Background: a glazed cabinet door of about 5.5 kg turns on two short upright pins, one at its top edge and one at its bottom. The door's edge is only 1 mm sheet. Design the plate that reinforces it round each pin and also stops the door when fully open.

Requirements, from the pin's axis:
- The pin is 8 mm in diameter. The door's outer face and its hinge-side edge are each 8 mm away; the door is 20 mm thick.
- A bronze bush's flange faces the door's edge at a distance of 3.1 mm.
- The fixed hinge bracket's end face is 8 mm toward the cabinet's side. Its 3 mm leaf lies 17 to 20 mm behind the axis.
- The door must stop on that end face at 220 degrees, and turn freely until then.
- At the stop, someone may push with 100 N at the door's free edge, 590 mm away. Both hinges share this.
- 3,600 a year, the same part for top and bottom, left and right.

I use a flat 3 mm plate of S235, laser cut to 100 x 22 mm and welded to the door's edge. With the 1 mm sheet it gives the pin a 4 mm long seat. The 8 mm hole is reamed after welding, through both layers at once, so they line up. The plate is powder coated with the door but masked round the hole, and 3 mm leaves 0.1 mm of play to the bush's flange.

A notch 3.3 mm deep in the front edge makes the stop. Its side is cut at the angle that lies flat on the bracket's end at 220 degrees.

The plate stands 2 mm proud of the door's face for this. Flush with the face, it would reach only 17.2 mm behind the axis and barely touch the leaf. With the nose it reaches 19.8 mm.

The stop force is 100 N x 590 / 18 / 2, about 1,640 N per hinge. On some 8.4 mm² of contact that is about 195 MPa, below the 235 MPa yield.

The corners have a 4 mm radius. The one that swings past the leaf stays within 13 mm of the axis.

The part in FreeCAD (millimetres):

```python
"""Pivot plate. It is welded on the door's edge round the pin, with the door's face toward +y. Fully open, its notch lies flat on the end of the bracket."""

import FreeCAD as App
import Part
from FreeCAD import Vector

HINGE_T = 3
DEPTH = 650
DOOR_T, DOOR_GAP = 20, 8  # the gasket fills the gap
FRONT = DEPTH + DOOR_GAP + DOOR_T
PIN = 8
PIN_IN = 8
PIN_Y = FRONT - PIN_IN
PIVOT_L, PIVOT_NOSE, DOOR_SWING = 100, 2, 220

plate = Part.makeBox(PIVOT_L, DOOR_T + PIVOT_NOSE, HINGE_T,
                     Vector(PIN_IN - PIVOT_L, PIN_IN - DOOR_T, -HINGE_T / 2))
plate = plate.makeFillet(4, [e for e in plate.Edges if abs(e.CenterOfMass.z) < 0.01])

notch = Part.makeBox(DOOR_T, DOOR_T, 2 * HINGE_T,
                     Vector(PIN_IN - DOOR_T, DEPTH - PIN_Y + 1.5 * HINGE_T - DOOR_T, -HINGE_T))
plate = plate.cut(notch.rotated(Vector(0, 0, 0), Vector(0, 0, 1), DOOR_SWING))
corner = min(plate.Edges, key=lambda e: e.CenterOfMass.distanceToPoint(Vector(-15, 6, 0)))
plate = plate.makeFillet(0.5, [corner])

plate = plate.cut(Part.makeCylinder(PIN / 2, 2 * HINGE_T, Vector(0, 0, -HINGE_T)))

result = plate
Part.show(result)
```
